Two drive motors hang on the back of a bearing block inside a dry hull. I need the piece between them. Datum: the middle between the motor axes, Y across, Z up.

Motors: axes at Y ±17, 32 mm across, pilot 20 mm and 2 mm high, four M3 threads on a 26 mm circle at 45 degrees. Their shafts are 8 mm, 15 mm long, each with a key that ends 0.5 mm short of the tip.

Block: flat back with a 28 mm bearing seat on each axis, whose 1 mm shim ends flush and must be held in. A 15 mm pinion shaft stands 2 mm out of each seat; its coupling bore is 14 mm deep, the keyway in it 12 mm. Clearance holes for M3 x 30 screws, which come from the front and stand 6.5 mm out, at (±29, ±15.5). Two 3 mm dowels at (0, ±15) stand out 4 mm.

Room: Y ±34, Z −25 to +38. Each motor reacts with up to 6.5 N m, and both may add. 50 a year.

The coupling sets the thickness. Its bore ends 12 mm inside the block's face and the motor shaft is 15 mm long, so under 3 mm of flange the shaft would bottom. The key does so sooner: it reaches 14.5 mm from the motor and its keyway ends 10 mm inside the block, so the flange needs 4.5 mm. I take 5 mm, which leaves the key 0.5 mm and the shaft's tip 2 mm free, and gives the M3 screws 5 mm of thread.

It is a milled 6061 plate, 67.6 x 40 mm. From the back, each motor's pilot sits in a recess of 20.02 mm, 2.5 mm deep. From there a 16 mm bore goes on through: it clears the 15 mm shaft and leaves a face that covers the bearing's shim.

The motor screws enter from the front, which lies flat on the block, so they are countersunk. The four outer holes are tapped, so that no nut has to be held beside a motor.

When both motors react the same way, 13 N m over dowels 30 mm apart is 433 N each. On 3 mm of pin over the 4 mm that it enters, that is 36 MPa.

The model, in FreeCAD:

```python
"""Motor flange. About the middle of the face that the motors bear on; it also shuts the bearings in."""

import math
import FreeCAD as App
import Part
from FreeCAD import Vector

CLEARANCE = {2: 2.4, 2.5: 2.9, 3: 3.4, 4: 4.5, 5: 5.5, 6: 6.6, 8: 9}  # ISO 273
FORE = App.Rotation(Vector(0, 1, 0), 90)
AFT = App.Rotation(Vector(0, 1, 0), -90)
BOTH = (1, -1)


def facing(way, points):
    """Places at the points, with their Z axis turned the given way."""
    return [App.Placement(Vector(*point), way) for point in points]


def four(u, v):
    return [(a * u, b * v) for a in BOTH for b in BOTH]


CAVITY_Y = 34
MOTOR_Y = 17
MOTOR_PILOT = 20
MOTOR_PCD = 26
MOTOR_SCREWS = [(MOTOR_PCD / 2 * math.cos(a), MOTOR_PCD / 2 * math.sin(a)) for a in map(math.radians, (45, 135, 225, 315))]
BULKHEAD_Y = CAVITY_Y - 0.2
BULKHEAD_TOP = 20
MOTOR_FLANGE_T, MOTOR_FLANGE_BORE, FLANGE_SCREWS, FLANGE_PINS = 5, 16, four(29, 15.5), [(0, s * 15) for s in BOTH]


def cut(piece, places, shapes):
    """Takes a hole of those shapes out of the piece at each place."""
    return piece.cut([shape.transformed(place.toMatrix()) for place in places for shape in shapes])


def hole(*steps, lead=0):
    """The solids of a stepped hole down from z = 0; steps are (diameter, depth), with a chamfer at the mouth if asked."""
    shapes, z = [], 0
    if lead:
        r = steps[0][0] / 2
        shapes.append(Part.makeCone(r, r + lead, lead, Vector(0, 0, -lead)))
        z = -lead
    for d, depth in steps:
        shapes.append(Part.makeCylinder(d / 2, z + depth, Vector(0, 0, -depth)))
        z = -depth
    return shapes


def countersunk(m, depth):
    return hole((CLEARANCE[m], depth), lead=(2.24 * m - CLEARANCE[m]) / 2)


piece = Part.makeBox(MOTOR_FLANGE_T, 2 * BULKHEAD_Y, 2 * BULKHEAD_TOP, Vector(0, -BULKHEAD_Y, -BULKHEAD_TOP))
piece = piece.makeFillet(2, [e for e in piece.Edges if abs(e.Length - MOTOR_FLANGE_T) < 1e-6])
piece = cut(piece, facing(AFT, [(0, s * MOTOR_Y, 0) for s in BOTH]), hole((MOTOR_PILOT + 0.02, MOTOR_FLANGE_T / 2), (MOTOR_FLANGE_BORE, MOTOR_FLANGE_T), lead=0.3))
piece = cut(piece, facing(FORE, [(MOTOR_FLANGE_T, s * MOTOR_Y + u, v) for s in BOTH for u, v in MOTOR_SCREWS]), countersunk(3, MOTOR_FLANGE_T))
piece = cut(piece, facing(FORE, [(MOTOR_FLANGE_T, y, z) for y, z in FLANGE_SCREWS]), hole((3, MOTOR_FLANGE_T)))
piece = cut(piece, facing(FORE, [(MOTOR_FLANGE_T, y, z) for y, z in FLANGE_PINS]), hole((3.03, MOTOR_FLANGE_T), lead=0.3))

result = piece.removeSplitter()
Part.show(result)
```
